- Short shaft that carries one end of a rotating brush. At one end of the robot a motor drives it; at the other it runs free. Both use the same part: 2,000 a year.
- Datum: the end plate's face toward the brush; plus is toward the brush.
- Two 6804 bearings, bore 20 mm, from -18 to -4. The space behind them is 29 mm across.
- Lip seal for a 20 mm shaft, from -1 to 6.
- Universal joint: its face at 9, with a hexagon bore of 16 mm across flats, 20 deep, and a set screw at 14. It must slide off when the brush moves 15 mm away, and find its way back on.
- Motor shaft: 10 mm, ending at -9.3, with a 4 x 18 mm cross pin at -16.
- Torque 3 N m, 6 at peak, both ways; 51 N along the axis.
- Dust and dew on the brush side.

The brush has only 15 mm to move, so the hexagon is 14 mm long. It is 15.94 mm across flats, and its last 4 mm taper to 10 mm to find the joint's bore. A flat faces the set screw.

The stub is turned from 303 stainless. The 20.01 mm journal is ground, because the seal runs on it as well as the bearings sitting there. A 23 mm head stops the bearings on one side and a snap ring in a 19.2 mm groove on the other.

The motor end is a 10.2 mm socket with a slot 4.2 mm wide and 7 deep. The cross pin drives in the slot, so the motor's shaft plugs in without a screw. The slot is 0.2 mm wider than the pin, so the pin stands slightly askew in it and bears near its ends, at 6 N m with about 380 N on each side. Even along the whole 3.9 mm that lies in the slot, a round pin on a flat wall would press with a peak near 1,400 MPa; at its end it is more, and 303, which yields at about 240 MPa, takes a dent. At three times its yield it carries the load on about 0.5 mm², which is a dent some 1.5 mm long and 0.02 mm deep at the pin's end. That adds little to the play of 0.2 mm, and the drive can bear it. Reversing may wear the slot further; that is still to be tried.

The model, in CadQuery:

```python
"""Brush stub."""

import math

import cadquery as cq

EDGE_BREAK = 0.5
SLIP = 0.03  # taken off a shaft or pilot that slides into its bore
TIGHT = 0.01  # added to a bearing journal
SEAL_LEAD = 2
STUB_D, STUB_HEAD, STUB_NECK, STUB_END, STUB_TURNED, STUB_NOSE, STUB_TIP = 20, 23, 9, 23, 18, 4, 10
STUB_BEARING_W = 7
STUB_BEARING_Z = -18
STUB_CLIP_Z = STUB_BEARING_Z + 2 * STUB_BEARING_W
STUB_GROOVE = 19.2
STUB_CLIP_SLOT = 1.3
STUB_SOCKET_D, STUB_SOCKET_DEEP, STUB_SLOT_W, STUB_SLOT_DEEP = 10.2, 14, 4.2, 7
BRUSH_HOUSING_FROM = -20
JOINT_BORE = 16


def stub_profile():
    """From the head to the nose, which finds the yoke's bore; the seal runs on the journal."""
    journal, end = (STUB_D + TIGHT) / 2, STUB_TURNED / 2
    return [(STUB_HEAD / 2, BRUSH_HOUSING_FROM), (STUB_HEAD / 2, STUB_BEARING_Z), (journal, STUB_BEARING_Z), (journal, STUB_CLIP_Z), (STUB_GROOVE / 2, STUB_CLIP_Z),
            (STUB_GROOVE / 2, STUB_CLIP_Z + STUB_CLIP_SLOT), (journal, STUB_CLIP_Z + STUB_CLIP_SLOT), (journal, STUB_NECK - SEAL_LEAD), (journal - EDGE_BREAK, STUB_NECK), (end, STUB_NECK),
            (end, STUB_END - STUB_NOSE), (STUB_TIP / 2, STUB_END)]


def drive_hexagon(across_flats, z):
    """A flat faces the set screw, on -x."""
    corner = across_flats / 2 / math.cos(math.radians(30))
    angles = [math.radians(a) for a in range(30, 390, 60)]
    return (
        cq.Workplane("XY", origin=(0, 0, z))
        .polyline([(corner * math.cos(a), corner * math.sin(a)) for a in angles])
        .close()
    )


stub = (
    cq.Workplane("XZ")
    .polyline([(0, BRUSH_HOUSING_FROM), *stub_profile(), (0, STUB_END)])
    .close()
    .revolve(360, (0, 0, 0), (0, 1, 0))
)

around_hexagon = (
    cq.Workplane("XY", origin=(0, 0, STUB_NECK))
    .circle(STUB_HEAD / 2)
    .extrude(STUB_END - STUB_NECK)
    .cut(drive_hexagon(JOINT_BORE - 2 * SLIP, STUB_NECK).extrude(STUB_END - STUB_NECK))
)
stub = stub.cut(around_hexagon)

# takes the motor's shaft and its cross pin
head = cq.Workplane("XY", origin=(0, 0, BRUSH_HOUSING_FROM))
stub = (
    stub
    .cut(head.circle(STUB_SOCKET_D / 2).extrude(STUB_SOCKET_DEEP))
    .cut(head.box(STUB_HEAD, STUB_SLOT_W, STUB_SLOT_DEEP, centered=(True, True, False)))
)

result = stub
```
